A link holds the solar panel of a toy car at any angle that a child sets. Datum: centre of the chassis bar, x rearward, z up, in mm.

1. Lower pivot: plastic bar, 3.2 across, 4.7 free between two fins.
2. Upper pivot: plastic pin, 3.2 across, 4.64 free between shoulders. With the panel lowered it is at x 32.3, z 8.3.
3. In that pose the panel tray's underside passes over the link at z 3.2 (x 7) and z 4.9 (x 15.6). Round the pin the tray is open. The car's deck is at z −3.
4. The link goes on and comes off by hand, without tools, and turns on both pivots.
5. It must hold the 7.5 g panel, up to 2.6 mN m at the lower pivot, in sunshine.
6. 300,000 a year.

A straight link of useful depth would hit the tray: at x 15.6 its centre would be at z 4.0, under a ceiling of 4.9. So it runs low for 26.5 mm, then bends up by 46 degrees for 9 mm to the pin.

Each end is a C-clip that serves as snap and friction hinge at once. The bore is 3.0 mm on a 3.2 pivot, the mouth 2.7. A tapering slot reaches 5.2 mm behind the pivot's centre and turns each jaw into a long spring. I estimate 4 N a jaw, with 1.2 % strain while it snaps on, which ABS survives. Friction then gives 2 x 4 N x 0.3 x 1.6 mm = 3.8 mN m, against 2.6 needed. Relaxation in hot sun is still to be tested.

The arm is 4.4 mm wide, which leaves 0.12 to 0.15 each side. It is moulded lying on its side and parted at mid width, so the clips need no slides. Pockets 1.5 mm deep in both sides leave an I-section with flanges of 1.1 mm.

The part in build123d (millimetres):

```python
"""Arm, lying on its side. The origin is the centre of the lower pivot, as in the brief, but x runs along the long straight, y is up and z lies along the pivots.
With the panel lowered, x rises by 3.2 degrees toward the rear."""

import math
from build123d import *

DRAFT = 1
WALL = 1.1
SIDES = (-1, 1)
ARM_LONG, ARM_SHORT, ARM_BEND, ARM_W, ARM_DEPTH = 26.5, 9, 46, 4.4, 4
PIVOT_D = 3.2  # the chassis bar and the tray's pin, inside the clips
CLIP_R, CLIP_BLEND, CLIP_GRIP, CLIP_MOUTH = 2.7, 2, 0.2, 2.7
RELIEF_L, RELIEF_ROOT_R, RELIEF_X, RELIEF_R = 5.2, 0.4, 2.4, 0.95


def polar(r, angle):
    return r * math.cos(math.radians(angle)), r * math.sin(math.radians(angle))


def outline(plane, *corners):
    """A polygon on a plane; a corner with a third number is rounded to that radius."""
    with BuildSketch() as sketch:
        points = [c[:2] for c in corners]
        left_turning = sum(a[0] * b[1] - a[1] * b[0] for a, b in zip(points, points[1:] + points[:1])) > 0
        Polygon(*(points if left_turning else points[::-1]), align=None)
        for corner in corners:
            if len(corner) == 3:
                fillet(sketch.vertices().sort_by_distance((*corner[:2], 0))[0], corner[2])
    return plane * sketch.sketch


ARM_TIP = Vector(ARM_LONG, 0) + Vector(*polar(ARM_SHORT, ARM_BEND))


def arm_band(half, inset):
    """A band along the arm's two straights, ending short of the clips' centres."""
    knee, along, across = Vector(ARM_LONG, 0), Vector(*polar(1, ARM_BEND)), Vector(*polar(half, ARM_BEND + 90))
    mitre, end = Vector(-half * math.tan(math.radians(ARM_BEND / 2)), half), ARM_TIP - along * inset
    xy = lambda v: (v.X, v.Y)
    return outline(Plane.XY, (inset, -half), (*xy(knee - mitre), 3 + half), xy(end - across), xy(end + across), (*xy(knee + mitre), 3 - half), (inset, half))


def clip_opening():
    """The bore of a C-clip, a little smaller than its pivot, with the flared mouth toward +x and the relief behind."""
    mouth, root_x = CLIP_MOUTH / 2, RELIEF_ROOT_R - RELIEF_L
    lean = math.degrees(math.asin((RELIEF_R - RELIEF_ROOT_R) / (-RELIEF_X - root_x)))
    with BuildSketch() as opening:
        Circle((PIVOT_D - CLIP_GRIP) / 2)
        add(outline(Plane.XY, (0, -mouth), (1.3, -mouth), (3, -mouth - 0.7), (3, mouth + 0.7), (1.3, mouth), (0, mouth)))
        with BuildLine():
            wide = CenterArc((-RELIEF_X, 0), RELIEF_R, -90 - lean, 180 + 2 * lean)
            root = CenterArc((root_x, 0), RELIEF_ROOT_R, 90 + lean, 180 - 2 * lean)
            Line(wide @ 1, root @ 0)
            Line(root @ 1, wide @ 0)
        make_face()
    return opening.sketch


ends = [Location((0, 0), 180), Location(ARM_TIP, ARM_BEND)]
with BuildPart() as arm:
    extrude(arm_band(ARM_DEPTH / 2, 0), ARM_W / 2, taper=DRAFT)
    with BuildSketch():
        with Locations(*ends):
            Circle(CLIP_R)
    extrude(amount=ARM_W / 2, taper=DRAFT)
    necks = [(end * Pos(-math.sqrt(CLIP_R**2 - ARM_DEPTH**2 / 4), s * ARM_DEPTH / 2, ARM_W / 4)).position for end in ends for s in SIDES]
    fillet([arm.edges().sort_by_distance(neck)[0] for neck in necks], CLIP_BLEND)
    extrude(arm_band(ARM_DEPTH / 2 - WALL, RELIEF_L + WALL).moved(Pos(0, 0, ARM_W / 2)), -1.5, mode=Mode.SUBTRACT)
    with BuildSketch():
        with Locations(*ends):
            add(clip_opening())
    extrude(amount=ARM_W, mode=Mode.SUBTRACT)
    mirror(about=Plane.XY)

result = arm.part
```
